- Connects a trailing wheel to the chassis of a 33 kg turf robot, on the right-hand side, and lets it swivel freely.
- Datum: the swivel axis, with z from the floor; y points forward, x to the right.
- Above: a bearing sleeve with an 8.1 mm bore reaches from z = 107 to 151.
- Below: an 80 x 34 mm wheel with a plain 8 mm bore and a 22 mm hub. Its middle is at x = 0, y = −28, z = 40, and its axle runs along x.
- An M8 lock nut, 9.2 mm high, holds the wheel on its left. A 5 mm stop ring sits beside the hub on its right.
- The chassis underside is at z = 114, and at z = 100 from 40 mm ahead of the axis.
- Load: 60 N standing, 200 N over a bump.
- Hosed down daily; 2,000 a year.

One bent rod can be stem, crank and axle, which saves a welded fork and its water traps. I use 8 mm cold-drawn stainless 304, which fits sleeve and wheel as drawn.

From the stem the crank runs at z = 95 to x = 30, y = −28. A leg drops to axle height, and the axle returns through the wheel, 28 mm behind the stem. The tyre clears the leg by 9 mm and the crank by 11 mm.

Over a bump the leg sees the most: 200 N × 30 mm / 50.3 mm³ = 119 MPa. Drawn rod of this size yields near 400 MPa.

All three bends share a 12 mm centre-line radius, so one bending die makes them. The last 13 mm of the axle are threaded M8, starting 2 mm inside the hub, and the rod ends 1.6 mm beyond the nut.

The rod is springy, and a hard kerb strike remains to be tested.

CAD program (CadQuery, mm):

```python
"""Castor rod right."""

import cadquery as cq

CASTOR_TRAIL = 28
CASTOR_D = 80
ROD_D = 8
ROD_BEND_R = 12
CASTOR_LEG_X, CASTOR_KNEE_Z, STEM_TOP_Z, CASTOR_AXLE_END = 30, 95, 151, -22


def castor_path(side):
    leg = (side * CASTOR_LEG_X, -CASTOR_TRAIL)
    return [(0, 0, STEM_TOP_Z), (0, 0, CASTOR_KNEE_Z), (*leg, CASTOR_KNEE_Z), (*leg, CASTOR_D / 2), (side * CASTOR_AXLE_END, -CASTOR_TRAIL, CASTOR_D / 2)]


path = cq.Wire.makePolygon([cq.Vector(*p) for p in castor_path(1)]).fillet(ROD_BEND_R)
rod = cq.Workplane("XY", origin=(0, 0, STEM_TOP_Z)).circle(ROD_D / 2).sweep(path)

result = rod
```
